An encoder and its leads at the back of a servo motor need a protective cover that also carries two cable sockets. Take the cover's front rim as datum. It meets a cross-shaped plate, 80 mm over its arms, the arms 52.5 wide and the diagonal flats 81 apart. Four M3 threads in that plate lie at radius 35.5 on the diagonals, and locating lugs stand with their outer faces 36.8 from the axis. The encoder is 40 across and reaches 28.3 behind the rim, with looped leads behind it. The sockets sit on top, 42 above the axis, 28.1 behind the rim and 12.7 to each side; each has a 24 mm square flange, a 16 mm body that hangs inside, and four M2.5 screws on a 19 mm square. The cover may reach 60 mm back and must not widen the motor. It sees knocks in shipping, about 100 °C, and IP54. Yearly need: 20,000.

Die-cast A380 gives a stiff closed box with thread-bearing pads in one piece. It draws off its core along the motor's axis with 1.5° of draft, and a slide forms the socket pads. The rim and pads are milled flat for their gaskets.

Walls are 3 mm, which leaves 0.2 mm to the locating lugs. The box is 42.7 mm deep, so the leads have about 11 mm behind the encoder's highest part.

The four screws run the full depth through columns in the corners. Their heads lie in recesses 3.5 mm deep, so nothing stands out at the back. Under the pads the roof is 6.7 mm thick where it starts. The M2.5 holes are drilled 5.4 mm deep and stay blind, so no water can follow the threads. Each socket body passes through a 17 mm hole.

CAD program (CadQuery, mm):

```python
"""Encoder cover. Origin on the motor's axis, in the rim; z runs rearward, y up.

LENGTH, SOCKET_AT and COVER_AT, the rim's own place, are measured from the motor's mounting face.
"""

from math import cos, radians, sin, sqrt, tan
import cadquery as cq

FRAME = 80
HALF = FRAME / 2
LENGTH = 180
ARM = 52.5 / 2                  # half the width of each arm of the cross-shaped section
DIAGONAL = 81 / 2               # to the flats between the arms
DRAFT = 1.5
CORE_DRAFT = 3
STOCK = 0.5                     # on the machined faces of the castings
TAP_DRILL = {2.5: 2.05, 3: 2.5, 4: 3.3, 5: 4.2}
DRILL_POINT = 140
FLANGE_T = 8
HOUSING_L = 120
HOUSING_END = FLANGE_T + HOUSING_L
SHIELD_T = 8.5
SHIELD_END = HOUSING_END + SHIELD_T
GASKET_GAP = 0.76
COVER_AT = SHIELD_END + GASKET_GAP
COVER_L = LENGTH - COVER_AT
COVER_WALL = 3
COVER_CORNER, COVER_EDGE = 2, 0.8
COVER_SCREW_R = 35.5
NOOK_W, NOOK_DEPTH = 8.6, 3.5   # relieved corners, in which the screw heads lie
COLUMN_D, COLUMN_BORE, COVER_HOLE = 9.6, 5.4, 3.5
SOCKET_X, SOCKET_AT = 12.7, 165.4
PAD_W, PAD_TOP, PAD_CORNER = 24.8, 42, 2.5
SOCKET_HOLE_D, SOCKET_SCREWS = 17, 19
SOCKET_SCREW_THREAD = 4.5
SOCKET_SCREW_DRILL = 5.4
ROOF_T, ROOF_AT, SOCKET_HOLE_L = 6.7, 15, 9     # the wall under the pads, from this far behind the rim


def polar(r, angle):
    return r * cos(radians(angle)), r * sin(radians(angle))


def slope(height, angle):
    return height * tan(radians(angle))


COVER_SCREWS = [polar(COVER_SCREW_R, 45 + 90 * k) for k in range(4)]
SOCKET_CORNERS = [(x * SOCKET_SCREWS / 2, y * SOCKET_SCREWS / 2) for x in (-1, 1) for y in (-1, 1)]


def turned(points):
    """A solid of revolution about z, from (diameter, z) corners."""
    return (
        cq.Workplane("XZ")
        .polyline([(d / 2, z) for d, z in points])
        .close()
        .revolve(360, (0, 0, 0), (0, 1, 0))
        .val()
    )


def drafted(outline, z0, z1, angle):
    """A prism on an outline at z0, whose walls lean in toward z1."""
    return cq.Workplane("XY", origin=(0, 0, z0)).placeSketch(outline).extrude(z1 - z0, taper=angle)


def tapped_hole(d, thread, drill):
    """A blind tapped hole from z = 0 down."""
    core = TAP_DRILL[d]
    return turned([(0, 0), (d, 0), (d, -thread), (core, -thread), (core, -drill), (0, -drill - slope(core / 2, 90 - DRILL_POINT / 2))])


def cross():
    """The outline that housing, shield and cover share."""
    n = DIAGONAL * sqrt(2) - ARM
    quarter = [(HALF, ARM), (n, ARM), (ARM, n), (ARM, HALF)]
    points = [p for x, y in ((1, 1), (-1, 1), (-1, -1), (1, -1)) for p in [(x * u, y * v) for u, v in quarter][::x * y]]
    return cq.Sketch().polygon(points + points[:1]).vertices().fillet(COVER_CORNER)


PAD_PLANE = cq.Plane(origin=(0, PAD_TOP, SOCKET_AT - COVER_AT), xDir=(1, 0, 0), normal=(0, 1, 0))
SOCKETS = [(-SOCKET_X, 0), (SOCKET_X, 0)]
PAD_SCREWS = [(side * SOCKET_X + x, y) for side in (-1, 1) for x, y in SOCKET_CORNERS]


def cover_room(wall=COVER_WALL):
    """The inside of the cover at its rim, round the four screw columns."""
    return (
        cq.Sketch()
        .rect(2 * (HALF - wall), 2 * (ARM - wall))
        .rect(2 * (ARM - wall), 2 * (HALF - wall))
        .clean()
        .parray(COVER_SCREW_R + 5, 45, 360, 4)
        .slot(10, COLUMN_D + 2 * (wall - COVER_WALL), mode="s")
        .reset()
        .vertices()
        .filter(lambda v: min(abs(v.X), abs(v.Y)) > ARM - wall - 0.01)
        .fillet(2)
    )


def cover_core():
    roof = PAD_TOP - ROOF_T
    above = (
        cq.Workplane("YZ")
        .polyline([
            (HALF, ROOF_AT - HALF + roof),
            (HALF, COVER_L),
            (roof - slope(COVER_L - ROOF_AT, DRAFT), COVER_L),
            (roof, ROOF_AT),
        ])
        .close()
        .extrude(HALF, both=True)
    )
    core = drafted(cover_room(), -STOCK, COVER_L - COVER_WALL, DRAFT).cut(above)
    return core.faces(">Z").edges().fillet(0.8)


def column_cores():
    core = turned([(0, -STOCK), (COLUMN_BORE, -STOCK), (COVER_HOLE, COVER_L - NOOK_DEPTH), (0, COVER_L - NOOK_DEPTH)])
    return cq.Workplane("XY").pushPoints(COVER_SCREWS).eachpoint(lambda loc: core.moved(loc), True)


def cover_casting():
    foot = HALF - COVER_WALL - PAD_TOP
    pads = cq.Sketch().push(SOCKETS).rect(PAD_W, PAD_W).reset().vertices().fillet(PAD_CORNER)
    nooks = cq.Sketch().parray(COVER_SCREW_R + 5, 45, 360, 4).slot(10, NOOK_W)
    pad_foot = cq.Workplane(PAD_PLANE).workplane(offset=foot)

    casting = drafted(cross(), -STOCK, COVER_L, DRAFT).faces(">Z").edges().fillet(COVER_EDGE)
    casting = casting.cut(drafted(nooks, COVER_L, COVER_L - NOOK_DEPTH, CORE_DRAFT))
    # two square pads for the sockets
    casting = casting.union(pad_foot.placeSketch(pads).extrude(STOCK - foot, taper=DRAFT))
    casting = casting.union(pad_foot.rect(2 * SOCKET_X, PAD_W - 2).extrude(STOCK - foot, taper=DRAFT))
    return casting.cut(cover_core()).cut(column_cores())


# the rim and the pads are machined flat
machined = (
    cq.Workplane("XY")
    .box(2 * FRAME, FRAME + PAD_TOP, FRAME, centered=(True, False, False))
    .translate((0, -FRAME, 0))
)
socket_holes = cq.Workplane(PAD_PLANE).pushPoints(SOCKETS).circle(SOCKET_HOLE_D / 2).extrude(-SOCKET_HOLE_L)
screw_hole = tapped_hole(2.5, SOCKET_SCREW_THREAD, SOCKET_SCREW_DRILL)
screw_holes = cq.Workplane(PAD_PLANE).pushPoints(PAD_SCREWS).eachpoint(lambda loc: screw_hole.moved(loc), True)

result = cover_casting().intersect(machined).cut(socket_holes).cut(screw_holes)
```
